- Takes up height error between a welded frame and the mechanism bolted to it, one under each of the mechanism's two feet.
- Expected correction: 0 to 2 mm, settled at fitting by turning the shafts by hand.
- Datum: the front bolt. Two M8 bolts, 115 apart front to rear, pass through 9 mm holes in the foot and 11 mm holes in the shelf below.
- The foot's flat underside is 24 wide, centred on the bolts. It runs from 21 ahead of the front bolt to 18 behind the rear one; inboard of that the foot curves upward.
- Load: bolt clamping and the mechanism's shocks.
- 1200 a year.

The shim should support nearly the whole flat of the foot, not just two spots at the bolts, or the mechanism's shocks would flex the foot beside them. It is one strip, 24 wide like the flat, and 143 long, reaching 14 beyond each bolt. It stops where the foot begins to curve, so it adds no unsupported edge.

Thickness is 1, the middle of the 0 to 2 range, so a fitter can correct either way when making up the pack. But shims of 1 alone would give only 0, 1 or 2 and leave up to 0.5 of error, while a shaft that runs in bushes on both the mechanism and the frame begins to bind at about 0.2. So the same outline is also cut from 0.1, 0.2 and 0.5 sheet, and each foot has a set: one 0.1, two 0.2, one 0.5 and one 1 make up every step of 0.1 as far as 2, which leaves at most 0.05. The program builds all four thicknesses, and its result is the shim of 1. Both holes are 9, matching the foot; the shelf's larger holes leave the mechanism free to shift before tightening.

DC01 sheet is flat and even in thickness. It is laser cut, with 3 mm corner radii for the fitter's hands, and zinc plated.

The part in CadQuery (millimetres):

```python
"""Foot shim. The origin is on the bolts' line, 35 ahead of the front bolt, level with the underside; +Y points to the rear."""

import cadquery as cq

CLEAR = {3: 3.4, 4: 4.5, 5: 5.5, 6: 6.6, 8: 9, 10: 11}  # ISO 273 medium
SHIM = 1  # shim packs are made up at fitting, from 0 to 2, to take up the welded frame's error
SHIM_SET = {0.1: 1, 0.2: 2, 0.5: 1, 1: 1}  # thickness: how many for each foot; they make up every step of 0.1 as far as 2
CHEEK_FEET = [(50, 35), (50, 150)]


def patch(u0, u1, v0, v1, thickness, radius):
    """A plate on XY between two corners, with its upright edges rounded."""
    return (
        cq.Workplane("XY")
        .box(u1 - u0, v1 - v0, thickness, centered=False)
        .translate((u0, v0, 0))
        .edges("|Z")
        .fillet(radius)
    )


def holes(places, d, thickness):
    return cq.Workplane("XY").pushPoints(places).circle(d / 2).extrude(thickness)


def foot_shim(thickness):
    return patch(-12, 12, CHEEK_FEET[0][1] - 14, CHEEK_FEET[1][1] + 14, thickness, 3).cut(
        holes([(0, y) for _, y in CHEEK_FEET], CLEAR[8], thickness)
    )


shims = {thickness: foot_shim(thickness) for thickness in SHIM_SET}  # one outline, cut from four sheets
shim = shims[SHIM]

result = shim
```
